- Keeps a spray hose beside a drone's arm, half-way along, so that it neither flaps in the rotor's downwash nor catches when the arm folds.
- Arm: a smooth carbon tube, 40 mm outside. It must not be drilled or scratched. One end is open when the clip is fitted.
- Hose: 8 mm outside. It must slide lengthwise a little as the arm folds. Its centre should lie within 30 mm of the tube's centre.
- Load: the hose's weight and the downwash, a few newtons.
- The clip has to stay where it is put, at any angle round the tube, through vibration, sun and rinsing.
- 4,000 a year.

With no holes allowed in the tube, the clip holds by its own stretch. TPU is elastic, grips smooth carbon and does not scratch it. One small moulding with no screw is enough for a few newtons.

The ring's bore is 39 mm on a 40 mm tube, a stretch of 2.6 %. It slides on over the open end, can be turned to any angle, and then stays. The ring is 8 mm wide and 3 mm thick.

The hose runs through a closed eye, 27 mm from the tube's centre. Its 8.4 mm bore leaves the hose free to slide. At that distance ring and eye merge, so no separate neck can tear.

The outside tapers slightly from the middle to both faces, and the mould parts there without slides.

CAD program (FreeCAD, mm):

```python
"""Hose clip. A ring that grips the tube, with an eye for the hose."""

import FreeCAD as App
import Part
from FreeCAD import Vector

TUBE_D = 40
HOSE_D = 8
HOSE_DROP = 27


def rod(a, b, d, d_end=None):
    """A round bar from a to b, tapered if it has a second diameter."""
    a, b = Vector(*a), Vector(*b)
    axis = b - a
    if d_end is None:
        return Part.makeCylinder(d / 2, axis.Length, a, axis)
    return Part.makeCone(d / 2, d_end / 2, axis.Length, a, axis)


rings = []
for z, d in ((0, TUBE_D + 5), (-HOSE_DROP, HOSE_D + 4.6)):
    rings += [rod((0, 0, z), (way * 4, 0, z), d, d - 0.2) for way in (1, -1)]
clip = rings[0].multiFuse(rings[1:]).removeSplitter()

clip = clip.cut(rod((-5, 0, 0), (5, 0, 0), TUBE_D - 1))
clip = clip.cut(rod((-5, 0, -HOSE_DROP), (5, 0, -HOSE_DROP), HOSE_D + 0.4))

result = clip.removeSplitter()
Part.show(result)
```
